A pool cleaner trails a hose that whips about under its own jet. Its end needs a soft body that rubs the walls and keeps the hard nozzle off vinyl liners.

Take the hose's end as zero. The nozzle's head stands out 3.5 mm from there and is 17.4 mm across; its jet leaves at the very tip and must stay free. Back along the hose sit two collars, from 0 to 24 mm and from 31.5 to 55.5 mm, each tapering between 17.4 and 16.6 mm in diameter. Behind them, from 56 to 64 mm, is a wear ring of 31 mm diameter. The new piece must stay on by itself, yet be replaceable by hand, since it wears out first. Expect chlorine, sun and grit, and 100,000 a year plus spares.

Foam is soft enough for a liner and light enough for a small jet to throw about. The piece is a plain sleeve, foamed in a two-part mould round a core.

Its bore is 15 mm, so it stretches over the 17.4 mm nozzle head and both collars and grips all three without glue. An owner can roll it off and push on a new one.

It is 66 mm long. The front end stands 3.5 mm ahead of the nozzle's tip, so that square to a wall the foam touches the liner first. At 62 mm it would stop 0.5 mm short of the tip and leave that bare to touch the liner before the foam does. The jet still leaves freely through the middle of the 15 mm bore. The rear end has a cup, 31.4 mm wide and 3.2 mm deep, that laps over the wear ring; the ring then stops the sleeve from creeping up the hose. At 48 mm across there are about 15 mm of foam to wear over the nozzle head and collars, but 8 mm at most round the cup, and the 5 mm rounded ends slide over steps in the wall.

The model, in FreeCAD:

```python
"""Tail scrubber. It is stretched over the nozzle and the last two collars.

z is 0 at the cupped rear end, 59 mm back from the hose's end, and runs toward the nozzle's tip.
"""

import FreeCAD as App
import Part
from FreeCAD import Vector

RING_D = 31
# the hose runs through it, its cupped end lies on the last ring, and its front stands 3.5 ahead of the nozzle's tip
SCRUBBER_D, SCRUBBER_L, SCRUBBER_BORE, SCRUBBER_CUP = 48, 66, 15, 3.2


def turned(outline):
    """Revolves an outline of (radius, z) about the z axis."""
    points = [Vector(r, 0, z) for r, z in outline]
    section = Part.Face(Part.makePolygon(points + points[:1]))
    return section.revolve(Vector(0, 0, 0), Vector(0, 0, 1), 360)


bore, cup, r = SCRUBBER_BORE / 2, RING_D / 2 + 0.2, SCRUBBER_D / 2
part = turned([(bore, SCRUBBER_CUP), (cup, SCRUBBER_CUP), (cup + 0.2, 0), (r, 0), (r, SCRUBBER_L), (bore, SCRUBBER_L)])
rims = [e for e in part.Edges if isinstance(e.Curve, Part.Circle) and abs(e.Curve.Radius - r) < 1e-6]

result = part.makeFillet(5, rims)
Part.show(result)
```
